A robot's payload sits on a shallow watertight tub full of electronics. The tub is a sheet bent into a floor and two sides, and its rear end is still open. Close it.

Seen from behind, the tub is 600 mm wide and 178 mm high outside, in 3 mm aluminium 5052, with an outer radius of 7 mm at the two lower corners. A deck lies above on a foam seal that presses on the rim. Pillars inside carry the payload, so the end wall sees only the seal's pressure and the tug of cables.

Three sockets with M20 threads and 38 mm square flanges go through the end, at 130, 200 and 260 mm from the middle, on the left as seen from behind, 58 mm above the underside. Hoses will be turned on it (IP65). Annual need: five.

Folding the end up from the tub's floor would leave two open corners to seal. A separate plate that covers the whole end gives one continuous weld from rim to rim, easy to reach from outside and easy to test for leaks.

So its outline is the tub's own outer section: 600 × 178 mm, with 7 mm radii at the bottom that follow the bends. Its straight upper edge is level with the side walls and completes the rim for the foam.

It is the tub's own sheet, 3 mm of aluminium 5052. Equal thickness on both sides of a weld heats evenly and distorts less, and there is no load that would ask for more. Three holes of 20.5 mm take the sockets, whose flanges then stand at least 22 mm apart. The blank is cut by laser and powder coated after welding, together with the tub.

The part in build123d (millimetres):

```python
"""Carrier back."""

import math
from build123d import *

PANEL_HOLE = 20.5
SKIN = 3
FEED_X = (130, 200, 260)
FEED_Z = 590
CARRIER_W = 600
CARRIER_Z = 532
TUB_H = 182
SEAT_GAP = 4
UNDER = (Align.CENTER, Align.CENTER, Align.MAX)


def level(z):
    return Plane.XY.offset(z)


def holes(plane, points, d, depth):
    with Locations(plane), Locations(*points):
        Cylinder(d / 2, depth, align=UNDER, mode=Mode.SUBTRACT)


def bend_radius(t):
    return t if t < 3 else t + 1


def setback(t, angle=90, r=None):
    """From the outer corner of a bend to where the flat begins."""
    return ((r or bend_radius(t)) + t) * math.tan(math.radians(abs(angle) / 2))


def up_wall(points):
    return [(u, z - CARRIER_Z) for u, z in points]


def carrier_end(sockets):
    """Closes one end of the tub. Drawn flat, as seen from inside the tub: x across the robot, y up."""
    with BuildSketch() as plate:
        Rectangle(CARRIER_W, TUB_H - SEAT_GAP, align=(Align.CENTER, Align.MIN))
        fillet(plate.vertices().group_by(Axis.Y)[0], setback(SKIN))
    extrude(plate.sketch, SKIN)
    holes(level(SKIN), up_wall(sockets), PANEL_HOLE, SKIN)


with BuildPart() as back:
    carrier_end([(x, FEED_Z) for x in FEED_X])

result = back.part
```
